The crown of a white toy robot's head is a black cap, and children will press on it. Please design the cap alone. Heights are from the head's centre, on the vertical axis.

- It shows through a round opening of 44.3 mm in a ball of 33.5 mm outer radius, wall 1.6 mm.
- The ball comes as a front and a back half that close round the cap. Inside, a ledge begins at radius 21.5, height 19.7, and rises gently to height 20.05 at radius 24.8, where it meets the ball's wall.
- Keep every point within 36 mm of the head's centre, so that the cap follows the ball.
- 110 N straight down on top must reach the ledge.
- It must not come out or lose its black in play. Indoors, dry.
- 100,000 a year.

The two head halves close round the cap, so it needs no screw or glue, only a rim too big for the opening. A brim 47.7 mm across lies between the ledge and the ball's wall, with about 0.15 mm of play over the ledge. The visible part is 44 mm across, which leaves 0.15 mm all round.

I mould it in black ABS, because paint on the crown would be rubbed off first. The outside is a low dome 32.5 mm above the centre, with a rounded shoulder. A load on top runs down the side wall into the brim and on to the ledge. The skin is about 1.5 mm thick and hollow below, so the part that shows shrinks evenly. Where the brim joins the side wall it is thicker, about 2.4 mm, and may sink a little, but that lies inside the head.

The mould parts at the brim and is gated there. Both marks disappear inside the head.

The model, in CadQuery:

```python
"""Cap."""

import math
import cadquery as cq


def polar(radius, degrees):
    return radius * math.cos(math.radians(degrees)), radius * math.sin(math.radians(degrees))


CAP_R, CAP_EDGE, CAP_TOP = 22, 25.3, 32.5  # heights from the head's centre


def dome(radius, edge, top):
    """The middle point of a spherical cap that rises from edge, at that radius, to top on the axis."""
    ball = (radius ** 2 + (top - edge) ** 2) / (2 * (top - edge))
    across, up = polar(ball, 90 - math.degrees(math.atan((top - edge) / radius)))
    return abs(across), top - ball + up


cap = (
    cq.Workplane("XZ")
    .moveTo(0, CAP_TOP)
    .threePointArc(dome(15, CAP_TOP - 2, CAP_TOP), (15, CAP_TOP - 2))
    .threePointArc((19.3, CAP_EDGE + 3.2), (CAP_R - 0.05, CAP_EDGE + 0.3))
    .lineTo(CAP_R, 22.9)
    .lineTo(CAP_R + 1.8, 21)  # brim
    .lineTo(CAP_R + 1.85, 20.1)
    .lineTo(CAP_R - 1.3, 20.1)
    .lineTo(CAP_R - 1.5, CAP_EDGE - 0.2)
    .threePointArc((18.3, CAP_EDGE + 2), (14.5, CAP_TOP - 3.5))
    .threePointArc(dome(14.5, CAP_TOP - 3.5, CAP_TOP - 1.5), (0, CAP_TOP - 1.5))
    .close()
    .revolve(360, (0, 0), (0, 1))
)

result = cap
```
